The track tensioner pushes against an upright post of rectangular steel tube, 31.75 mm deep along the push, 44.45 wide, with 3 mm walls. An M20 bolt runs level through the middle of the post and must slide freely when the track is adjusted. One nut bears on the front of the post and two lock behind it; they measure 30 across flats.

I need the piece that lets those nuts be tightened hard without squashing the hollow post. Allow 30 kN of clamping, plus 5 kN from the track at full reverse pull. The post will be drilled to suit your piece. It lives in mud. We need 600 a year.

The nuts must clamp on something solid, since two 3 mm walls with a gap between them would fold in. A sleeve as long as the post is deep, 31.75 mm, carries the force straight from nut to nut.

I turn it from S235 tube of 28.575 mm with a 3.5 mm wall, a steel that welds well to the post. But the sleeve ends flush with the post, and the nuts measure 34.6 mm over their corners, so a raised weld bead round the sleeve would hold them off the ring. Both welds must be ground flush before the nuts go on. The 0.4 mm of weld left in the outer chamfers, 72 mm² over both ends, takes the track's 5 kN at 70 MPa in shear, about half of what the steel yields at. The bore comes to 21.6 mm, so the M20 bolt slides with 1.6 mm to spare. The outside stays within the nut's 30 mm flats, so the whole ring is covered.

After the 0.4 mm chamfers each end face has 213 mm², and 35 kN makes 164 MPa there, below the steel's yield of 235. The chamfers also take the burr off the edge where the bolt enters.

The model, in build123d:

```python
"""Post sleeve. Welded through the post, so that the nuts don't crush it"""

from build123d import *

POST_W = 31.75
POST_TUBE = (28.575, 3.5)  # the sleeve that the nuts clamp on
CUT = Mode.SUBTRACT


def rod(d, start, end, mode=Mode.ADD):
    way = Vector(end) - Vector(start)
    add(Solid.make_cylinder(d / 2, way.length, Plane(start, z_dir=way)), mode=mode)


def disc(d, z0, z1, mode=Mode.ADD):
    rod(d, (0, 0, z0), (0, 0, z1), mode)


def make_ring(bore, outside, length, edge=0.0):
    with BuildPart() as ring:
        disc(outside, 0, length)
        disc(bore, 0, length, CUT)
        if edge:
            chamfer(ring.edges().filter_by(GeomType.CIRCLE), edge)
    return ring.part


tube = POST_TUBE
length = POST_W

result = make_ring(tube[0] - 2 * tube[1], tube[0], length, 0.4)
```
